Behind the ball spline nut of a floating spindle, a small part must support one end of a coil spring and stop the shaft's outward stroke. Take the nut's rear face as datum, rearward positive.

- It is clamped between the nut, 21 mm across, and a shoulder at 2 mm in the same 21 mm bore; the shoulder opens to 19 mm.
- The nut must stand square on it.
- Spring: 16.5 mm outside diameter, up to 9.7 N, to be kept central.
- A moving cup, 14.2 mm across inside the spring, has its front face at 11 mm at rest and must stop after exactly 10 mm.
- A 10 mm spline shaft slides through without touching.
- It turns at 10,000 rpm.
- One per spindle, 300 a year.

The stop position sets the main size: 11 mm less the 10 mm stroke puts the stopping face at 1 mm. The seat is therefore a 2 mm disc with a recess 1 mm deep. The recess's floor takes both the spring's end and the cup.

The recess is 17 mm across, 0.25 mm clear of the spring all round, which keeps the spring central at speed. The rim outside it carries the clamping force to the bore's shoulder. An 11 mm hole leaves 0.5 mm round the shaft, and the 20.9 mm outside slips easily into the bore.

The disc is turned from 42CrMo4, which stands up to repeated stops on a 1 mm floor. Its two faces are then ground parallel, because any wedge in them would tilt the spline nut and the tool with it.

CAD program (OpenSCAD, mm):

```openscad
// Rear seat.

$fn = 96;

EASY = 0.1;
EDGE = 0.3;
SPLINE_D = 10;
SPLINE_NUT_D = 21;
SPRING_D = 16.5;
SPRING_SEAT_D = SPRING_D + 0.5;
SPRING_SEAT_L = 1;
WASHER_FLOOR = 1;
WASHER_EDGE = 0.2;
WASHER_L = WASHER_FLOOR + SPRING_SEAT_L;
REAR_SEAT_R = (SPLINE_NUT_D - EASY) / 2;
SEAT_BORE_R = (SPLINE_D + 1) / 2;
SPRING_SEAT_R = SPRING_SEAT_D / 2;

// Half of a turned piece's section, with its corners broken.
module half_section() {
    polygon([
        // outside
        [REAR_SEAT_R - WASHER_EDGE, 0],
        [REAR_SEAT_R, WASHER_EDGE],
        [REAR_SEAT_R, WASHER_L - WASHER_EDGE],
        [REAR_SEAT_R - WASHER_EDGE, WASHER_L],
        // bore
        [SPRING_SEAT_R + EDGE, WASHER_L],
        [SPRING_SEAT_R, WASHER_L - EDGE],
        [SPRING_SEAT_R, WASHER_FLOOR],
        [SEAT_BORE_R, WASHER_FLOOR],
        [SEAT_BORE_R, WASHER_EDGE],
        [SEAT_BORE_R + WASHER_EDGE, 0]
    ]);
}

rotate_extrude() half_section();
```
